- Job: hold a curved mudguard sheet over the inner part of a tractor tyre.
- Datum: axle centre; y along the machine, z up. The part stands just outside an upright plane that lies 110 mm inboard of the tyre.
- The mudguard sheet, 2 mm thick, has an inside radius of 840 mm about the axle. It runs from 44 degrees before the top to 32 degrees behind it, and is welded on.
- Deck: level at z 105, with M10 bolts at y -380 and 585, 28 mm inboard of the plane.
- Two tapped M10 studs end on the plane, at (-375, 570) and (555, 470).
- Load: someone pulls sideways at the crown with 200 N; constant shaking.
- Mud and rain.
- 2 a year.

One sheet can both stand up and bolt down, so I laser-cut it from 3 mm S235 and fold its foot inward. The foot reaches 52 mm, which leaves 21 mm of sheet beyond the centres of the deck bolts.

The top edge follows the 840 mm radius, so the mudguard lies on it for welding. Below, the plate's ends slant back to a foot 1,025 mm long, which reaches 30 mm past each bolt.

A pull of 200 N at the crown acts 735 mm above the deck. On the foot alone, that moment of 147 N m would have to pass through a thin fold held by two bolts. The plate therefore also has two 11 mm holes for the studs. They lie 270 and 370 mm below the crown, on average 415 mm above the deck. The pull acts above them, so with the fold taken as a hinge they hold about 350 N between them, and the foot holds about 150 N the other way.

CAD program (FreeCAD, mm):

```python
"""Right mudguard side.

x here is the brief's y, and y is the height above the ground, which lies 740 below the axle centre.
z points outboard from the plate's outer face; the brief's upright plane is at z = -3.
"""

import math
import FreeCAD as App
import Part
from FreeCAD import Vector


def sin(angle):
    return math.sin(math.radians(angle))


def cos(angle):
    return math.cos(math.radians(angle))


CLEAR = {4: 4.5, 5: 5.5, 6: 6.6, 8: 9, 10: 11, 12: 13.5, 16: 17.5, 20: 21, 24: 24.5}
TYRE_R = 740
AXLE_Z = TYRE_R
CRANK_AT = (90, 1260)
CHEEK_TOP = 800
CHANNEL = (120, 45, 5)
CHANNEL_Y = (-930, -410, 555, 930)
DECK_Z = CHEEK_TOP + CHANNEL[1]
MUDGUARD_HOLE = (442, 30)
UPRIGHT_Y = 465
MUDGUARD_X = 470
MUDGUARD_R = 840
MUDGUARD_ANGLES = (-44, -14, 32)
MUDGUARD_SIDE_T = 3
MUDGUARD_FOOT = 52
MUDGUARD_STUD_Z = (1310, 1210)


def on_mudguard(angle, radius=MUDGUARD_R):
    """(y, z) of the point so many degrees behind the top of the mudguard."""
    return radius * sin(angle), AXLE_Z + radius * cos(angle)


MUDGUARD_BOLT_Y = [y + MUDGUARD_HOLE[1] for y in CHANNEL_Y[1:3]]
MUDGUARD_STUDS_AT = [(CRANK_AT[0] + y, z) for y, z in zip((-UPRIGHT_Y, UPRIGHT_Y), MUDGUARD_STUD_Z)]


def mudguard_side():
    """The upright plate in the xy plane, its foot folded toward the machine's middle."""
    front, _, rear = MUDGUARD_ANGLES
    t, (y0, y1) = MUDGUARD_SIDE_T, (MUDGUARD_BOLT_Y[0] - 30, MUDGUARD_BOLT_Y[1] + 30)
    foot = DECK_Z + 2 * t

    # Upright plate
    outline = [on_mudguard(rear), (y1, 1150), (y1, foot), (y0, foot), (y0, 1120), on_mudguard(front)]
    lines = Part.makePolygon([Vector(x, y, 0) for x, y in outline])
    arc = Part.Arc(*[Vector(*on_mudguard(angle), 0) for angle in (front, 0, rear)]).toShape()
    plate = Part.Face(Part.Wire(lines.Edges + [arc])).extrude(Vector(0, 0, -t))

    # Folded foot, with an inside bend radius of t
    def at(y, z):
        return Vector(y0, y, z)

    def bend(r):
        return at(foot - r * cos(45), -2 * t + r * sin(45))

    section = Part.Wire([
        Part.Arc(at(foot, 0), bend(2 * t), at(DECK_Z, -2 * t)).toShape(),
        Part.makeLine(at(DECK_Z, -2 * t), at(DECK_Z, -MUDGUARD_FOOT)),
        Part.makeLine(at(DECK_Z, -MUDGUARD_FOOT), at(DECK_Z + t, -MUDGUARD_FOOT)),
        Part.makeLine(at(DECK_Z + t, -MUDGUARD_FOOT), at(DECK_Z + t, -2 * t)),
        Part.Arc(at(DECK_Z + t, -2 * t), bend(t), at(foot, -t)).toShape(),
        Part.makeLine(at(foot, -t), at(foot, 0)),
    ])
    flange = Part.Face(section).extrude(Vector(y1 - y0, 0, 0))
    sheet = plate.fuse(flange).removeSplitter()

    # Bolt holes in the foot and stud holes in the plate
    r = CLEAR[10] / 2
    holes = [
        Part.makeCylinder(r, foot - DECK_Z, Vector(y, DECK_Z, MUDGUARD_HOLE[0] - MUDGUARD_X - t), Vector(0, 1, 0))
        for y in MUDGUARD_BOLT_Y
    ]
    holes += [Part.makeCylinder(r, t, Vector(x, y, -t)) for x, y in MUDGUARD_STUDS_AT]
    return sheet.cut(holes)


result = mudguard_side()
Part.show(result)
```
